The lower end of a lift actuator is held between two lugs on the hull of our boat, below the waterline. You're designing what joins them.

The lugs are 6 mm aluminium plates with 10.2 holes, and their outer faces are 33 apart. The actuator's eye sits between them, 20 wide with a 10 mm hole. Measured from one outer face, the lugs fill 0 to 6 and 27 to 33. The actuator pushes or pulls with up to 1,000 N and swivels by less than a degree.

Depot staff change actuators in the field, so it has to come out with simple hand tools after years in fresh water, and it must not work loose. 200 a year.

A plain headed pin with a spring clip comes out with a screwdriver and has no thread to seize. I turn it from 316 bar, which stays clean under water.

The shank is 9.75, a quarter under the eye's 10, so some dirt won't jam it. In double shear 1,000 N gives under 7 MPa. Bending matters more: with 500 N at each lug and the load spread over the 20 mm eye, the moment is 4.3 N m and the stress 47 MPa.

The head is 14 across and 3 thick, so it can't pass the 10.2 hole. The groove starts 34 from the head, 1 beyond the far lug, which leaves a little end play. It is 8 in diameter and 1.1 wide, for a standard DIN 6799 clip of size 8. The shank ends at 39, so almost 4 of solid metal backs the clip. A 1 mm chamfer on the tip helps it find three holes in a row.

The model, in OpenSCAD:

```openscad
// Clevis pin.

$fn = 96;

DOUBLER = 6;
PIN_D = 10;
EYE = 20;

CLEVIS = EYE + 1 + 2 * DOUBLER;  // over both foot lugs
PIN_PLAY = 0.25;
PIN_HEAD = [14, 3];  // diameter, height
PIN_GROOVE = [8, 1.1];  // root diameter, width
PIN_CLIP = 1;  // clip and tail: beyond the grip
PIN_TAIL = 6;
grip = CLEVIS;

module clevis_pin() {
    r = (PIN_D - PIN_PLAY) / 2;
    head = PIN_HEAD[0];
    high = PIN_HEAD[1];
    length = grip + PIN_TAIL;
    start = grip + PIN_CLIP;
    root = PIN_GROOVE[0];
    wide = PIN_GROOVE[1];

    rotate_extrude()
        polygon([
            [0, -high],
            [head / 2, -high],
            [head / 2, 0],
            [r, 0],
            [r, start],
            [root / 2, start],
            [root / 2, start + wide],
            [r, start + wide],
            [r, length - 1],
            [r - 1, length],
            [0, length],
        ]);
}

clevis_pin();
```
